This link joins shoulder J2 to elbow J3 of a welding robot. Datum: J2's axis; x runs to J3 at 560 mm, z points outward.

It bolts to two reducer outputs that face +z:
- J2: face at z 104, pilot 128, six M14 threads on 84.
- J3: face at z 92, pilot 100, six M10 threads on 64.

Their cases stay clear of it. J2's is 190 across up to z 82, then 160; J3's is 145 up to z 74, then 121. The neighbours' faces end at z 50 and 68.

Each joint has a stop pin, 22 across, opposite the middle of its range: radius 123 and z 45 to 65 at J2, radius 104 and z 64 to 84 at J3. Stop about 2° past the ranges: J2 90° back and 155° forward, J3 150° up and 85° down.

A flat cover closes each hub's outer side with four M5 screws, on 165 at J2 and on 136 at J3. Under it, an M8 plug in the middle of the floor lets out the reducer's grease.

A gauge with two 4 mm pins, 20 mm apart along z, sets each encoder's zero with this link upright and the forearm level. The neighbours' holes for it are at z 40 on J2's -y side and at z 60 on J3's +y side.

A cable conduit is clamped outside at x 160 and 340. Peak torques are 1,029 and 412 N m. 200 a year.

The shoulder must lift this link, so it is aluminium. A356 sand castings, aged to T6, suit 200 a year and allow a hollow box.

At x 400 the box is slimmest, 104 by 64 mm with 9 mm walls. Its rounded corners and the core opening there leave a section modulus of about 61,000 mm³. If J2's full 1,029 N m acted there, the stress would be 1,029,000 / 61,000 = 17 MPa. The closed section also resists the twist from a forearm that lies to one side. Its core is held and emptied through two openings in the outer face, machined to 41 mm and plugged.

Each hub is a cup round the reducer. Bores of 196 and 148 mm clear the cases, and 3 mm deep pilot seats centre the outputs. Floors 22 and 20 mm thick take the screws, with washers that spread their load on the aluminium. The hubs' inner faces stand 2 and 4 mm off the neighbours.

Two cast lugs at each hub meet the stop pins. Faces, seats and holes are machined; the outside keeps its draft.

The part in FreeCAD (millimetres):

```python
"""Upper arm."""

import math
import FreeCAD as App
import Part
from FreeCAD import Vector

UPPER_ARM = 560
J2_RANGE = (-90, 155)
J3_RANGE = (-150, 85)
X, Z = Vector(1, 0, 0), Vector(0, 0, 1)
LEAD = 0.5  # lead-in chamfer
EDGE_BREAK = 0.5  # on the cut edges that a hand meets
STOCK, DRAFT = 3, 1.5  # on castings
SLOPE = math.tan(math.radians(DRAFT))
POINT = 0.3  # height of a 118 degree drill point, in diameters
PITCH = {3: 0.5, 4: 0.7, 5: 0.8, 6: 1, 8: 1.25, 10: 1.5, 12: 1.75, 14: 2, 16: 2}
TAP_DRILL = {3: 2.5, 4: 3.3, 5: 4.2, 6: 5, 8: 6.8, 10: 8.5, 12: 10.2, 14: 12, 16: 14}
CLEAR = {3: 3.4, 4: 4.5, 5: 5.5, 6: 6.6, 8: 9, 10: 11, 12: 13.5, 14: 15.5, 16: 18}
WASHER = {6: (6.4, 12, 1.6), 10: (10.5, 20, 2), 14: (15, 28, 2.5), 16: (17, 30, 3)}  # ISO 7089: bore, outside, thickness


def polar(r, angle):
    return r * math.cos(math.radians(angle)), r * math.sin(math.radians(angle))


def ring(pcd, count, start=0):
    return [polar(pcd / 2, start + 360 * k / count) for k in range(count)]


def grid(width, height, u=0, v=0):
    return [(u + a * width / 2, v + b * height / 2) for a, b in ((-1, -1), (1, -1), (1, 1), (-1, 1))]


def oblong(width, height, radius, u=0, v=0):
    """An outline: (u, v, corner radius), anticlockwise."""
    return [(*corner, radius) for corner in grid(width, height, u, v)]


def holes(at, way, d, depth, kind, spots=((0, 0),)):
    """Holes that start at a point, or at spots around it, and run along way."""
    return [(at + Vector(u, v, 0), way, d, depth, kind) for u, v in spots]


ZERO_D, ZERO_DEEP, ZERO_SPAN = 4, 6, 20


def zero_hole(centre, r, angle):
    """Into the side of an upright drum, from 1 outside it."""
    out = Vector(*polar(1, angle), 0)
    return holes(centre + out * (r + 1), -out, ZERO_D, ZERO_DEEP + 1, "ream flat")


BUFFER_D = 22
OVERTRAVEL = 2


def stop_flank(limits, pin_r):
    """The angle from the link's root to the flank of each lug, when the pin stands opposite the middle of the range."""
    return 180 - (limits[1] - limits[0]) / 2 - OVERTRAVEL - math.degrees(math.asin(BUFFER_D / 2 / pin_r))


class RV_40:
    pilot, seat, output = 160, 54, 128
    out_pcd, out_screw = 84, 14


class RV_20:
    pilot, seat, output = 124, 44, 100
    out_pcd, out_screw = 64, 10


OUTPUT_PILOT = 3
OUTPUT_SCREWS = 6
BARREL_FROM = -50
J2_OUTPUT = BARREL_FROM - RV_40.seat
J2_PIN_R, J2_ZERO_AT = 123, BARREL_FROM + 10
ARM_PARTING = 114
# x, half width, bottom, top
ARM_ROWS = [(15, 101, 76, 157), (70, 92, 78, 157), (150, 66, 83, 155), (230, 55, 85, 152), (400, 52, 85, 149), (480, 59, 82, 147), (548, 73, 78, 145)]
ARM_ROOM_ROWS = [(106, 68, 90, 147), (150, 56, 92, 146), (230, 46, 94, 143), (400, 43, 94, 140), (478, 49, 91, 138)]


class LOWER_HUB:
    at, r = 0, 109
    inner, outer, output = -BARREL_FROM + 2, 160, -J2_OUTPUT
    skirt, skirt_to = 196, 86
    pocket, floor = 150, 126
    pcd, edge, unit = 165, 24, RV_40


class UPPER_HUB:
    at, r = UPPER_ARM, 82
    inner, outer, output = 72, 148, 92
    skirt, skirt_to = 148, 77
    pocket, floor = 120, 112
    pcd, edge, unit = 136, 7, RV_20


ARM_LUG, ARM_LUG_Z = oblong(30, 20, 6, -111, 0), (72, 100)
J3_PIN_R, J3_ZERO_AT, ARM_STOP_W = 104, -60, 26
ARM_STOPS = [(LOWER_HUB, 0, stop_flank(J2_RANGE, J2_PIN_R), 132, 55), (UPPER_HUB, 180, stop_flank(J3_RANGE, J3_PIN_R), 113, 73)]
CORE_HOLES, CORE_HOLE_D, CORE_SEATS = (215, 400), 40, (151, 147.5)
HOLDER_SEATS = [(160, 12, 153), (340, 12, 148)]


def hub_holes(hub):
    unit = hub.unit
    spots, step = ring(unit.out_pcd, OUTPUT_SCREWS), hub.output - OUTPUT_PILOT

    def level(z):
        return Vector(hub.at, 0, z)

    return [*holes(level(hub.inner), Z, hub.skirt, hub.skirt_to - hub.inner, "room"),
            *holes(level(hub.skirt_to), Z, unit.pilot + 4, step - hub.skirt_to, "room"),
            *holes(level(step), Z, unit.output, OUTPUT_PILOT, "seat"),
            *holes(level(hub.floor + STOCK), -Z, WASHER[unit.out_screw][1] + 2, STOCK, "flat", spots),
            *holes(level(hub.floor), -Z, CLEAR[unit.out_screw], hub.floor - hub.output, "thru", spots),
            *holes(level(hub.floor + STOCK), -Z, 8, hub.floor + STOCK - hub.output, "tap thru"),
            *holes(level(hub.outer), -Z, 5, 12, "tap", ring(hub.pcd, 4, 45))]


ARM_HOLES = hub_holes(LOWER_HUB) + hub_holes(UPPER_HUB)
for x, y, z in HOLDER_SEATS:
    ARM_HOLES += holes(Vector(x, y, z + 5), -Z, 24, 5, "flat") + holes(Vector(x, y, z), -Z, 8, 11, "tap thru")
for x, z in zip(CORE_HOLES, CORE_SEATS):
    ARM_HOLES += holes(Vector(x, 0, z + 3), -Z, CORE_HOLE_D + 7, 3, "room") + holes(Vector(x, 0, z), -Z, CORE_HOLE_D + 1, 10, "room")
ARM_ZEROS = (zero_hole(Vector(0, 0, ZERO_SPAN - J2_ZERO_AT), LOWER_HUB.r - 1.5, -90)
             + zero_hole(Vector(UPPER_ARM, 0, ZERO_SPAN - J3_ZERO_AT), UPPER_HUB.r - 0.5, 90))
ARM_TOOLING_HOLES = holes(Z * 82, Z, CLEAR[6], 16, "thru", [(x, 0) for x in CORE_HOLES])  # they hold the casting on the mill


def spline(points, first, last):
    """The cubic curve through points at parameters 0, 1, 2..., with these derivatives at its ends."""
    count = len(points)
    second, last_but_one = points[0] + first * (1 / 3), points[-1] - last * (1 / 3)
    diagonal = [3.5] + [4.0] * (count - 4) + [3.5]
    inner = [p * 6 for p in points[1:-1]]
    inner[0] = inner[0] - second * 1.5
    inner[-1] = inner[-1] - last_but_one * 1.5
    for i in range(1, len(inner)):
        factor = 1 / diagonal[i - 1]
        diagonal[i] -= factor
        inner[i] = inner[i] - inner[i - 1] * factor
    inner[-1] = inner[-1] * (1 / diagonal[-1])
    for i in range(len(inner) - 2, -1, -1):
        inner[i] = (inner[i] - inner[i + 1]) * (1 / diagonal[i])
    poles = [points[0], second, *inner, last_but_one, points[-1]]
    curve = Part.BSplineCurve()
    curve.buildFromPolesMultsKnots(poles, [4] + [1] * (count - 2) + [4], [float(k) for k in range(count)], False, 3)
    return curve.toShape()


def section(x, half, z0, z1, n, mid, slope):
    """The outline across X at x: half wide to each side at height mid, z0 to z1 high. n: 2 an ellipse, 3 full, 6 nearly square. Both halves lean in from mid by slope, the draft."""
    edges = []
    for high in (z1 - mid, z0 - mid):
        lean = min(slope * abs(high), 0.6 * half)
        fine = []
        for k in range(401):
            t = k * math.pi / 400
            rise = abs(math.sin(t)) ** (2 / n) if 0 < k < 400 else 0
            across = math.copysign(abs(math.cos(t)) ** (2 / n), math.cos(t))
            fine.append(Vector(x, (half - lean * rise) * across, mid + high * rise))
        run = [0]
        for a, b in zip(fine, fine[1:]):
            run.append(run[-1] + (b - a).Length)
        points = [fine[0]]
        for k in range(1, 12):
            s = run[-1] * k / 12
            i = sum(r <= s for r in run) - 1
            points.append(fine[i] + (fine[i + 1] - fine[i]) * ((s - run[i]) / (run[i + 1] - run[i])))
        points.append(fine[-1])
        first, last = [Vector(0, -lean, way * high).normalize() * (run[-1] / 12) for way in (1, -1)]
        edges.append(spline(points, first, last))
    return Part.Wire(edges)


def rounded(row, depth):
    """Rows that close an end over depth: flat, with an edge of that radius."""
    x, half, z0, z1 = row
    out = []
    for f in (0.12, 0.2, 0.3, 0.4, 0.5, 0.6, 0.7, 0.8, 0.87, 0.93, 0.97, 0.99, 1):
        edge = abs(depth) * (1 - f)
        out.append((x + depth * (1 - math.sqrt(1 - f * f)), half - edge, z0 + edge, z1 - edge))
    return out


def even(rows):
    """Rows at even steps, on curves that pass through the given ones and never overshoot them: a loft through uneven sections bulges."""
    steps = [math.hypot(b[0] - a[0], max(abs(v - u) for u, v in zip(a[1:], b[1:]))) for a, b in zip(rows, rows[1:])]
    rates = [[(v - u) / h for u, v in zip(a, b)] for a, b, h in zip(rows, rows[1:], steps)]
    slopes = [rates[0], *([2 * p * q / (p + q) if p * q > 0 else 0 for p, q in zip(a, b)] for a, b in zip(rates, rates[1:])), rates[-1]]
    out, count = [], min(max(round(sum(steps) / 15), 20), 40)
    for i in range(count):
        s, k = i * sum(steps) / (count - 1), 0
        while k < len(steps) - 1 and s > steps[k]:
            s, k = s - steps[k], k + 1
        t, h = s / steps[k], steps[k]
        out.append([(1 + 2 * t) * (1 - t) ** 2 * a + t * (1 - t) ** 2 * h * p + t * t * (3 - 2 * t) * b + t * t * (t - 1) * h * q
                    for a, b, p, q in zip(rows[k], rows[k + 1], slopes[k], slopes[k + 1])])
    return out


def body(rows, n):
    """A smooth solid along X through rows (x, half width, z0, z1)."""
    rows = even(rows)
    wires = []
    for k, row in enumerate(rows):
        a, b = rows[max(k - 1, 0)], rows[min(k + 1, len(rows) - 1)]
        steep = min(math.hypot(1, abs(b[1] - a[1]) / (b[0] - a[0])), 4)
        wires.append(section(*row, n, ARM_PARTING, SLOPE * steep))
    return Part.makeLoft(wires, True, False, False, 8)


def wire_of(outline, z=0):
    """The wire along an outline of (u, v, corner radius) points; the radius may be left off."""
    bends = []
    for k, corner in enumerate(outline):
        a, b, c = (Vector(p[0], p[1], z) for p in (outline[k - 1], corner, outline[(k + 1) % len(outline)]))
        radius = corner[2] if len(corner) > 2 else 0
        if not radius:
            bends.append((b, b, b, 0))
            continue
        back, ahead = (a - b).normalize(), (c - b).normalize()
        half = back.getAngle(ahead) / 2
        run = radius / math.tan(half)
        middle = b + (back + ahead).normalize() * (radius / math.sin(half) - radius)
        bends.append((b + back * run, middle, b + ahead * run, radius))
    edges = []
    for (start, middle, end, radius), following in zip(bends, bends[1:] + bends[:1]):
        if radius:
            edges.append(Part.Arc(start, middle, end).toShape())
        if (following[0] - end).Length > 1e-6:
            edges.append(Part.LineSegment(end, following[0]).toShape())
    return Part.Wire(edges)


def inset(outline, by):
    """A convex anticlockwise outline, smaller all round."""
    out = []
    for k, (u, v, radius) in enumerate(outline):
        a, b, c = (Vector(p[0], p[1], 0) for p in (outline[k - 1], (u, v), outline[(k + 1) % len(outline)]))
        back, ahead = (a - b).normalize(), (c - b).normalize()
        moved = b + (back + ahead).normalize() * (by / math.sin(back.getAngle(ahead) / 2))
        out.append((moved.x, moved.y, max(radius - by, 1)))
    return out


def drafted(outline, z0, parting):
    """A prism that is as large as its outline at the parting and tapers down to z0."""
    return Part.makeLoft([wire_of(inset(outline, (parting - z0) * SLOPE), z0), wire_of(outline, parting)], True, True)


def spun(profile):
    """A solid of revolution about the z axis from (r, z, corner radius) points."""
    face = Part.Face(wire_of(profile))
    face.rotate(Vector(0, 0, 0), X, 90)
    return face.revolve(Vector(0, 0, 0), Z, 360)


def barrel(r, z0, z1, parting, edge):
    """A cast drum, widest at the parting."""
    return spun([(0, z0), (r - (parting - z0) * SLOPE, z0), (r, parting), (r - (z1 - parting) * SLOPE, z1, edge), (0, z1)])


def cutter(d, depth, kind):
    r = d / 2
    mouth, floor = [(r, 0)], [(r, depth), (0, depth)]
    if kind == "seat":
        mouth = [(r + LEAD, 0), (r, LEAD)]
    if kind == "tap":
        # the drill's full diameter goes ahead of the tap
        core, deep = TAP_DRILL[d], depth + 3 * PITCH[d]
        floor = [(r, depth), (core / 2, depth), (core / 2, deep), (0, deep + POINT * core)]
    return spun([(0, 0), *mouth, *floor])


def drill(part, hole_list):
    for size in dict.fromkeys(h[2:] for h in hole_list):
        tool = cutter(*size)
        part = part.cut([tool.transformed(App.Placement(h[0], App.Rotation(Z, h[1])).toMatrix()) for h in hole_list if h[2:] == size])
    return part


def upper_arm_blank():
    part = body(ARM_ROWS, 6)
    for hub in (LOWER_HUB, UPPER_HUB):
        drum = barrel(hub.r, hub.inner - STOCK, hub.outer + STOCK, ARM_PARTING, hub.edge)
        part = part.fuse(drum.translated(Vector(hub.at, 0, 0)))
    part = part.fuse(drafted(ARM_LUG, ARM_LUG_Z[0], ARM_PARTING))
    for hub, root, flank, reach, low in ARM_STOPS:
        foot = hub.r - 12
        for side in (1, -1):
            stop = drafted(oblong(reach - foot, ARM_STOP_W, 4, (reach + foot) / 2, -side * ARM_STOP_W / 2), low, ARM_PARTING)
            part = part.fuse(stop.rotated(Vector(0, 0, 0), Z, root + side * flank).translated(Vector(hub.at, 0, 0)))
    part = part.removeSplitter()
    for hub in (LOWER_HUB, UPPER_HUB):
        floor, top, r = hub.floor + STOCK, hub.outer + 2 * STOCK, hub.pocket / 2
        part = part.cut(spun([(0, floor), (r - 2, floor, 8), (r, top), (0, top)]).translated(Vector(hub.at, 0, 0)))
    return part


def upper_arm_room():
    return body(rounded(ARM_ROOM_ROWS[0], 10) + ARM_ROOM_ROWS[1:-1] + rounded(ARM_ROOM_ROWS[-1], -10)[::-1], 5)


part = upper_arm_blank().cut(upper_arm_room())
for hub in (LOWER_HUB, UPPER_HUB):
    part = part.cut(Part.makeCylinder(hub.r + 4, 10, Vector(hub.at, 0, hub.inner - 10)))
    part = part.cut(Part.makeCylinder(hub.r + 4, 10, Vector(hub.at, 0, hub.outer)))
part = drill(part, ARM_HOLES + ARM_TOOLING_HOLES + ARM_ZEROS)
for hub in (LOWER_HUB, UPPER_HUB):
    # the outer edge of the hub's inner face
    rim = [e for e in part.Edges if isinstance(e.Curve, Part.Circle)
           and (e.Curve.Center - Vector(hub.at, 0, hub.inner)).Length < 1e-3 and e.Curve.Radius > hub.skirt / 2 + 1]
    part = part.makeChamfer(EDGE_BREAK, rim)

result = part
Part.show(result)
```
